A sheet-metal hood covers the valves of a forestry attachment and is opened for service. Two of these tabs hold its free edge shut.

- Each is welded to the flat face of an upright 20 mm bulkhead.
- The hood's 3 mm sheet lies on top of the tab. An M8 × 16 bolt with a 1.6 mm washer goes through it, 30 mm out from the bulkhead.
- The bolt is turned from above with one spanner; nobody can reach below.
- Load: 1 kN down at the bolt, from someone leaning on the hood.
- Number: 300 a year. Outdoors.

With no hand below, the thread has to be in the tab itself. After sheet and washer the bolt has 11.4 mm left, so 10 mm of plate uses nearly all of it and gives 1.25 diameters of thread. A 5 mm tab would need a weld nut.

It is a flat piece of S355, laser-cut and tapped M8, 40 mm wide. From the bulkhead it runs 30 mm to the hole and 18 mm beyond, which supports the sheet all round the washer. Its free corners are rounded to 12 mm.

The weld sees 1 kN × 30 mm = 30 N m. On a section of 40 × 10 mm that is 45 MPa, so it needs no rib.

The model, in CadQuery:

```python
"""Hood tab.

The origin is on the bolt's axis at the tab's underside, with z up; the bulkhead's face is at y = 30.
REAR_BULKHEAD_Y and HOOD_BOLTS are places on the whole attachment; only their difference counts here.
"""

import cadquery as cq

SIDES = RIGHT, LEFT = 1, -1
REAR_BULKHEAD_Y = -195
HOOD_BOLTS = [(s * 100, -225) for s in SIDES]

TAB_T = 10

bulkhead = REAR_BULKHEAD_Y - HOOD_BOLTS[0][1]

result = (
    cq.Workplane("XY")
    .polyline([(-20, bulkhead), (-20, -18), (20, -18), (20, bulkhead)])
    .close()
    .extrude(TAB_T)
    .edges("|Z and <Y")
    .fillet(12)
    .cut(cq.Workplane("XY").circle(8 / 2).extrude(TAB_T))
)
```
